The carriage of a small gantry crane, about 4 kg with claw and prize, has two upright plates 75 mm apart, and this is the one that carries motors and gears. Datum: the cord's line is x = 0, the rods' height z = 0. Axles turn in 12 mm bushes at (±42, 20), the drum shaft in another at (42, -30). Each of two motors drives its shaft at a gear centre distance of 27 mm; both have a 12 mm boss 2.2 high, a 6 mm shaft 21 long and four M3 threads on a 28 mm circle. They lie between the plates, the travel motor being 70 long and the hoist motor 32, and must come out without parting them. M4 ties sit at (±61, -96) and (0, 27), a terminal block needs M3 at (±28, -84), a safety hook M3 at (±4.5, 13). 400 a year.

Every shaft and gear centre is fixed by this plate, so accuracy matters more than strength. It is 3 mm S235, lasered flat, 132 by 139 mm. The bush holes are reamed after the laser, and the M3 holes are tapped straight into the plate, where 3 mm gives six turns of thread. Zinc plating follows.

Each motor sits 27 mm below its shaft, at (-42, -7) and (42, -57), with a 12.2 mm seat for its boss and four 3.4 mm holes.

Getting them out shapes one edge. The hoist motor has 75 - 32 = 43 mm behind it, enough to draw its 21 mm shaft back. The travel motor has only 5 mm. So a 7 mm slot runs from its seat to the plate's side: the motor moves back until its boss is free, and then slides out sideways with its shaft in the slot.

The part in build123d (millimetres):

```python
"""Gear plate."""

import math
from functools import cache
from build123d import *

PLATE = 3
CLEAR = {3: 3.4, 4: 4.5, 5: 5.5, 6: 6.6, 8: 9}  # ISO 273 clearance holes
ROD_D = 12
BUSH_D = 12
WHEEL_ROOT = 28
KEEPER_SCREWS = [(-4.5, 13), (4.5, 13)]
WHEEL_RISE = (WHEEL_ROOT + ROD_D) / 2
MODULE = 1
PINION_Z = 18
COG_Z = 36
GEAR_CENTRES = MODULE * (PINION_Z + COG_Z) / 2
MOTOR_BOSS = 12
MOTOR_SHAFT_D = 6
MOTOR_PCD = 28
MOTOR_SCREWS = [(MOTOR_PCD / 2 * math.cos(a), MOTOR_PCD / 2 * math.sin(a)) for a in map(math.radians, range(45, 360, 90))]
JUNCTION_PITCH = 56
WINCH_PLATE_Y, SPACER_L, SPACER = 12, 75, 10
GEAR_PLATE_Y = WINCH_PLATE_Y + PLATE + SPACER_L
CAR_HALF, CAR_TOP, CAR_BOTTOM, AXLE_X = 66, 36, -103, 42
SPACERS = [(-CAR_HALF + SPACER / 2, -96), (CAR_HALF - SPACER / 2, -96), (0, 27)]
DRUM_AT = (AXLE_X, -30)
X_MOTOR_AT, Z_MOTOR_AT = (-AXLE_X, WHEEL_RISE - GEAR_CENTRES), (AXLE_X, DRUM_AT[1] - GEAR_CENTRES)
CAR_JUNCTION_AT = (0, -84)
X, Y, Z = Vector(1, 0, 0), Vector(0, 1, 0), Vector(0, 0, 1)


def outline(corners):
    """A face through corners (u, v), or (u, v, radius) where they are round."""
    runs = []
    for before, corner, after in zip([corners[-1], *corners], corners, [*corners[1:], corners[0]]):
        at = Vector(*corner[:2])
        if len(corner) < 3 or not corner[2]:
            runs.append((at,))
            continue
        back, on = (Vector(*before[:2]) - at).normalized(), (Vector(*after[:2]) - at).normalized()
        half, radius = math.acos(back.dot(on)) / 2, corner[2]
        reach, rise = radius / math.tan(half), radius / math.sin(half) - radius
        runs.append((at + back * reach, at + (back + on).normalized() * rise, at + on * reach))
    edges = []
    for run, following in zip(runs, [*runs[1:], runs[0]]):
        if len(run) == 3:
            edges.append(Edge.make_three_point_arc(*run))
        if (following[0] - run[-1]).length > 1e-6:
            edges.append(Edge.make_line(run[-1], following[0]))
    return Face(Wire(edges))


def rect(u0, u1, v0, v1, r=0):
    return outline([(u0, v0, r), (u1, v0, r), (u1, v1, r), (u0, v1, r)])


def rects(size, spots=((0, 0),), r=0):
    return [rect(u - size[0] / 2, u + size[0] / 2, v - size[1] / 2, v + size[1] / 2, r) for u, v in spots]


def discs(d, spots=((0, 0),)):
    return [Face(Wire.make_circle(d / 2, Plane((u, v, 0)))) for u, v in spots]


def grid(us, vs):
    return [(u, v) for u in us for v in vs]


def around(at, du, dv=0):
    """Two spots du apart, or the four corners of du by dv, about at."""
    return grid((at[0] - du / 2, at[0] + du / 2), (at[1] - dv / 2, at[1] + dv / 2) if dv else (at[1],))


def turned_by(spots, angle, at=(0, 0)):
    c, s = math.cos(math.radians(angle)), math.sin(math.radians(angle))
    return [(at[0] + u * c - v * s, at[1] + u * s + v * c) for u, v in spots]


def pad(faces, axis, start, end, mode=Mode.ADD, turn=0):
    """Extrudes faces from start to end along "x" (drawn in y, z), "y" (in x, z) or "z" (in x, y), turned about z."""
    plane, way = {"x": (Plane.YZ.offset(start), X), "y": (Plane.XZ.offset(-start), Y), "z": (Plane.XY.offset(start), Z)}[axis]
    faces = faces if isinstance(faces, list) else [faces]
    extrude([Rot(0, 0, turn) * (plane.location * face) for face in faces], amount=end - start, dir=way.rotate(Axis.Z, turn), mode=mode)


def cut(faces, axis, start, end, turn=0):
    pad(faces, axis, start, end, Mode.SUBTRACT, turn)


def holes(d, spots, axis, start, end, turn=0):
    cut(discs(d, spots), axis, start, end, turn)


MOTOR_SEAT = MOTOR_BOSS + 0.2


def motor_holes(at, *through):
    holes(MOTOR_SEAT, [at], *through)
    holes(CLEAR[3], turned_by(MOTOR_SCREWS, 0, at), *through)


AXLES = around((0, WHEEL_RISE), 2 * AXLE_X)


def carriage_plate(y):
    through = ("y", y, y + PLATE)
    pad(outline([(-CAR_HALF, CAR_BOTTOM, 3), (CAR_HALF, CAR_BOTTOM, 3), (CAR_HALF, CAR_TOP, 14), (-CAR_HALF, CAR_TOP, 14)]), *through)
    holes(BUSH_D, AXLES + [DRUM_AT], *through)
    holes(CLEAR[4], SPACERS, *through)
    return through


@cache
def make_gear_plate():
    with BuildPart() as part:
        through = carriage_plate(GEAR_PLATE_Y)
        for at in (X_MOTOR_AT, Z_MOTOR_AT):
            motor_holes(at, *through)
        cut(rects((2 * (CAR_HALF - AXLE_X), MOTOR_SHAFT_D + 1), [(-CAR_HALF, X_MOTOR_AT[1])]), *through)  # the traverse motor comes out sideways
        holes(3, around(CAR_JUNCTION_AT, JUNCTION_PITCH) + KEEPER_SCREWS, *through)
    return part.part


result = make_gear_plate()
```
